- Supports the lower run of a pool robot's rubber-like track from inside when the robot rides over an edge.
- Datum: heights from the floor; x outward from the robot's middle.
- Plastic stub it turns on: axis 40 mm up, 14.6 mm diameter at x 178.4, tapering to 14.0 mm at 208.5. A 16.6 mm shoulder lies inboard; a fixed rib at 208.55 stops it outboard.
- Track: 26 mm wide, x 181.5 to 207.5. The tips of its inner cogs run 27.25 mm up, at 0.17 m/s.
- Load: up to 50 N, half the robot's weight in air, on one roller.
- Grit, chlorine and salt; no grease.
- 80,000 a year.

Axis and cog tips are 40 - 27.25 = 12.75 mm apart, and that is the tread's radius. The roller then touches the track without pushing it down.

Acetal turns on a plastic stub with only water between them. The bore tapers with the stub and keeps 0.3 mm of play, so the taper both releases from the mould and fits. On the full bore 50 N makes 50 / (14.3 x 29.7) = 0.12 MPa, which is low for wet acetal.

The roller is 29.7 mm long and has about 0.45 mm of end play between shoulder and rib.

At this number it is moulded, and walls stay between about 1.7 and 2.2 mm to cool evenly. So the tread is a thin ring on a web, hollow underneath. It covers the outboard 17.7 mm; the rest is plain hub.

The model, in OpenSCAD:

```openscad
// Guide roller. Bears on the track's lower run.
// Drawn about its own axis, Z, which counts outward from the robot's middle as x does in the brief.

$fn = 96;

SLIGHT = 0.55;
AXLE_Z = 57;
TRACK_R = 32.25;
COG_H = 2.5;
LOW_GUIDE = [54, 40];
LOW_GUIDE_R = LOW_GUIDE[1] - (AXLE_Z - TRACK_R + COG_H);
GUIDE_STUB = 14.6;
STUB_STEP = 178.4;
STUB_END = 208.5;
RUN = 0.3;

// A round pin, boss or bore of diameter d at start; it narrows by the draft on its way.
module upright(d, start, end, draft = 0) {
    h = end - start;
    translate([0, 0, start])
        cylinder(h = h, r1 = d / 2, r2 = d / 2 - h * tan(draft));
}

// A half section (r, z) revolved about Z.
module turned(profile) {
    rotate_extrude()
        polygon(profile);
}

module guide_bore() {
    upright(GUIDE_STUB + RUN, STUB_STEP, STUB_END, SLIGHT);
}

GUIDE_FROM = STUB_STEP + 0.2;
GUIDE_TO = STUB_END - 0.2;

module roller() {
    difference() {
        turned([
            [0, GUIDE_FROM],
            [9.2, GUIDE_FROM],
            [9.5, GUIDE_FROM + 12],
            [LOW_GUIDE_R - 0.2, GUIDE_FROM + 12],
            [LOW_GUIDE_R, GUIDE_TO],
            [LOW_GUIDE_R - 1.7, GUIDE_TO],
            [LOW_GUIDE_R - 1.9, GUIDE_FROM + 14.2],
            [9.1, GUIDE_FROM + 14.2],
            [8.9, GUIDE_TO],
            [0, GUIDE_TO]
        ]);
        guide_bore();
    }
}

roller();
```
